Lower leg for a 13.5 kg spraying drone, which stands on four. Distances run down the leg from the frame tube's centre.

The leg drops into a metal sleeve with a 10.1 mm socket from 77 to 122 mm, crossed by a 3.4 mm hole at 111. That hole lies parallel to the frame tube, at right angles to the plane in which the leg leans. A rubber ball foot with a 9.6 mm bore pushes on at the bottom; its centre is 332 mm down. The leg leans 22° from vertical.

A 3 g landing puts 99 N upward on each foot, or twice that if only two touch. Legs get bent in the field and must be quick to change. They stand in wet crop and spray residue. The centre needs 80 a year, plus spares.

Of the 99 N at the foot, 99 × sin 22° = 37 N bends the leg, over the 210 mm from the foot's centre to the mouth of the sleeve: 7.8 N·m. The socket and foot settle the outside at 10 mm, so the wall is my choice. With 1 mm the section modulus is 58 mm³ and the stress 135 MPa, or 270 MPa on two feet. A 0.5 mm wall would reach about 460 MPa on two feet, too near the yield of 7075-T6.

The tube is sawn to 255 mm, from the socket's floor to the foot. One 3.4 mm cross hole, 34 mm from the top, takes a bolt, so a bent leg comes out with one screw. The hole lies on the neutral axis of the bending and costs little strength. Anodising protects the tube from residue.

The part in build123d (millimetres):

```python
"""Leg tube."""

from build123d import *

M3_CLEAR = 3.4
LEG_BOLT = 111
LEG_D = 10
LEG_WALL = 1
LEG_FROM = 77
LEG_L = 255


def bore(start, end, d, mode=Mode.SUBTRACT):
    """A round hole between two points of the piece that is being built."""
    run = Vector(end) - Vector(start)
    add(Solid.make_cylinder(d / 2, run.length, Plane(start, z_dir=run)), mode=mode)


def drill_all(holes):
    """Holes given as (mouth, direction, diameter, depth)."""
    for mouth, along, d, depth in holes:
        bore(mouth, Vector(mouth) + Vector(along) * depth, d)


LEG_HOLES = [((0, -LEG_D / 2, -LEG_BOLT), (0, 1, 0), M3_CLEAR, LEG_D)]
plane = Plane.XY.offset(-LEG_FROM - LEG_L)
length = LEG_L
holes = LEG_HOLES
d = LEG_D
wall = LEG_WALL

with BuildPart() as piece:
    with BuildSketch(plane):
        Circle(d / 2)
        Circle(d / 2 - wall, mode=Mode.SUBTRACT)
    extrude(amount=length)
    drill_all(holes)

result = piece.part
```
